Two steel uprights guide the lifting column of a palletizing station. A flat yoke ties their tops together, and this part closes each upright and carries the yoke.

- Upright below: mild steel tube 120 × 60 mm, 8 mm wall, outside corners 12 mm, cut square
- Yoke above: 10 mm thick, with three 9 mm holes on the tube's long centre line, at −28, 0 and +28 mm from its middle, for M8 × 20 screws put in from above
- Sideways load at the yoke: up to 3.4 kN in any direction
- Nothing may stand out beyond the tube's sides
- The yoke is taken off for service, with no access from inside the tube
- Indoors, dusty
- 400 a year

The screws come from above and nobody can hold a nut inside the tube, so the threads must be in this part. I make it a flat plate of S235, which welds to the tube without fuss, laser cut and then drilled and tapped.

At 10 mm thick it takes the full 10 mm of screw that comes through the yoke, 1.25 times the thread diameter. Three M8 screws at about 16 kN each hold 3 × 16 × 0.15 = 7 kN by friction, twice the sideways load.

The outline is 116 × 56 mm with 10 mm corners. That leaves a 2 mm step all round on the tube's end, where the weld can lie without bulging past the sides. The plate is coated together with the upright after welding.

CAD program (build123d, mm):

```python
"""Upright head."""

import math
from typing import NamedTuple
from build123d import *

POST_W = 120
POST_D = 60
POST_R = 12
POST_HEAD_T = 10
PITCH = {3: 0.5, 4: 0.7, 5: 0.8, 6: 1, 8: 1.25, 10: 1.5, 12: 1.75, 16: 2}
POINT = math.tan(math.radians(20))  # of a 140 degree drill


class Holes(NamedTuple):
    """Like holes that enter one face. With a pitch they are tapped, to their depth."""
    face: Plane
    at: list
    d: float
    depth: float
    pitch: float = 0
    blind: bool = False
    sink: tuple = ()  # counterbore: diameter, depth
    cone: float = 0  # 90 degree countersink
    reamed: bool = False

    @property
    def drill(self):
        return round(round((self.d - self.pitch) * 10 + 0.01) / 10, 1)

    @property
    def drilled(self):
        return self.depth + 3 * self.pitch * self.blind

    def seats(self, frame=Location()):
        """Where the screws' heads bear."""
        return [frame * self.face.location * Pos(x, y, -self.sink[1] if self.sink else 0) for x, y in self.at]


def top(z):
    return Plane.XY.offset(z)


def tapped(face, at, screw, depth, blind=False, pitch=0):
    return Holes(face, at, screw, depth, pitch or PITCH[screw], blind)


def half_section(points):
    """Half a turned piece's section, from its (radius, z) corners."""
    with BuildSketch(Plane.XZ) as sketch:
        with BuildLine():
            Polyline(*points, close=True)
        make_face()
    return sketch.sketch


def drill(*groups):
    """Cuts the holes into the part that is being built."""
    for h in groups:
        r, core = h.d / 2, h.drill / 2
        mouth = [(h.sink[0] / 2, 0), (h.sink[0] / 2, -h.sink[1]), (r, -h.sink[1])] if h.sink else [(h.cone / 2, 0), (r, r - h.cone / 2)] if h.cone else [(r, 0)]
        run_out = [(core, -h.depth), (core, -h.drilled)] if h.blind and h.pitch else []
        with BuildPart() as cutter:
            revolve(half_section([(0, 0), *mouth, (r, -h.depth), *run_out, (0, -h.drilled - core * POINT * h.blind)]), Axis.Z)
        with Locations(*[h.face.location * Pos(x, y) for x, y in h.at]):
            add(cutter.part, mode=Mode.SUBTRACT)


def slab(w, h, z0, z1, r=0, at=(0, 0), mode=Mode.ADD, plane=Plane.XY):
    """A block with rounded corners from z0 to z1 over the plane, in the part that is being built."""
    with BuildSketch(plane.offset(z0)) as sketch:
        with Locations(at):
            RectangleRounded(w, h, r) if r else Rectangle(w, h)
    extrude(sketch.sketch, z1 - z0, dir=plane.z_dir, mode=mode)


def plate(w, h, t, r, *holes, at=(0, 0)):
    with BuildPart() as part:
        slab(w, h, 0, t, r, at)
        drill(*holes)
    return part.part


def upright_head_holes():
    return [tapped(top(POST_HEAD_T), [(0, y) for y in (-28, 0, 28)], 8, POST_HEAD_T)]


result = plate(POST_D - 4, POST_W - 4, POST_HEAD_T, POST_R - 2, *upright_head_holes())
```
